A lamp cable runs along the outside of an enclosure's right wall and needs protection while the box slides between the rack posts.

With x from the box's middle, y from its front and z from its underside: the wall's face is at x 218. A bracket lies on it up to x 220 and back to y 30, with a slot for the cable at z 50. The cable is four 1 mm cores side by side, at z 48 to 52. It enters the wall at y 190, z 50, through a grommet with a 16 mm lip that stands 0.8 mm proud.

The bracket's M4 screws at y 20, z 10.1 and 38.5 have heads 3.1 mm high and may be shared. The wall has M3 threads at y 217, at the same heights. Nothing, screw heads included, may pass x 225. Above z 77 a lid's skirt is in the way. One per box, 4,000 a year.

The bracket already stands 2 mm off the wall, and the cable needs 1 mm, or 1.8 mm where it crosses the grommet's lip. So the cover is a flat strip that rests on the bracket at the front and steps down to the wall behind the grommet. The space between is the cable's channel.

I use 0.8 mm galvanised sheet. With the shared M4 heads on top it reaches 220 + 0.8 + 3.1 = 223.9 mm, inside the 225 mm limit. Sheet of 2 mm would pass it.

The strip runs from y 7 to y 223 and from z 4 to z 58, so it covers the grommet's lip, which ends at z 58 and y 198. The step down lies between y 201 and 210, just behind it. Two 4.5 mm holes sit under the bracket's screws and two 3.6 mm holes match the threads in the wall. Turret and brake make it, with one joggle.

The part in CadQuery (millimetres):

```python
"""Cable cover."""

import math

import cadquery as cq

WIDTH = 436
T, THIN = 1, 0.8  # sheet of the box's wall; sheet of this cover
M3_CLEAR = 3.6
M4_CLEAR = 4.5
ROW = 28.4
FLOAT = 0.3  # with T, THIN and ROW it sets the screws' heights
ROWS = [T + THIN + FLOAT + k * ROW for k in range(3)]
EAR_T = 2
EAR_SCREWS = [(20, z + 8) for z in ROWS]
CABLE_COVER_END = 223
CABLE_COVER_SCREWS = [(CABLE_COVER_END - 6, z) for _, z in EAR_SCREWS[:2]]


def holes(x, places, d, deep=6):
    """Drills along X, centred on x, at places in y and z."""
    return (
        cq.Workplane("YZ", origin=(x, 0, 0))
        .pushPoints(places)
        .circle(d / 2)
        .extrude(deep / 2, both=True)
    )


on_wall, on_ear, end = (WIDTH + THIN) / 2, (WIDTH + THIN) / 2 + EAR_T, CABLE_COVER_END
bottom, top = 4, 58
half = THIN / 2

# The sheet's corners lie on the mitre of each bend
mitre = half * math.tan(math.atan2(on_ear - on_wall, 9) / 2)
ear_outer = (on_ear + half, end - 22 + mitre)
ear_inner = (on_ear - half, end - 22 - mitre)
wall_inner = (on_wall + half, end - 13 + mitre)
wall_outer = (on_wall - half, end - 13 - mitre)


def bends(*corners):
    """Selects the upright edges at two corners of the profile."""
    first, second = [
        cq.selectors.NearestToPointSelector((x, y, (bottom + top) / 2)) for x, y in corners
    ]
    return first + second


cover = (
    cq.Workplane("XY", origin=(0, 0, bottom))
    .polyline(
        [
            (on_ear + half, 7),
            ear_outer,
            wall_inner,
            (on_wall + half, end),
            (on_wall - half, end),
            wall_outer,
            ear_inner,
            (on_ear - half, 7),
        ]
    )
    .close()
    .extrude(top - bottom)
    .edges(bends(ear_outer, wall_outer))
    .fillet(2 * THIN)
    .edges(bends(ear_inner, wall_inner))
    .fillet(THIN)
    .cut(holes(on_ear, EAR_SCREWS[:2], M4_CLEAR))
    .cut(holes(on_wall, CABLE_COVER_SCREWS, M3_CLEAR))
)

result = cover
```
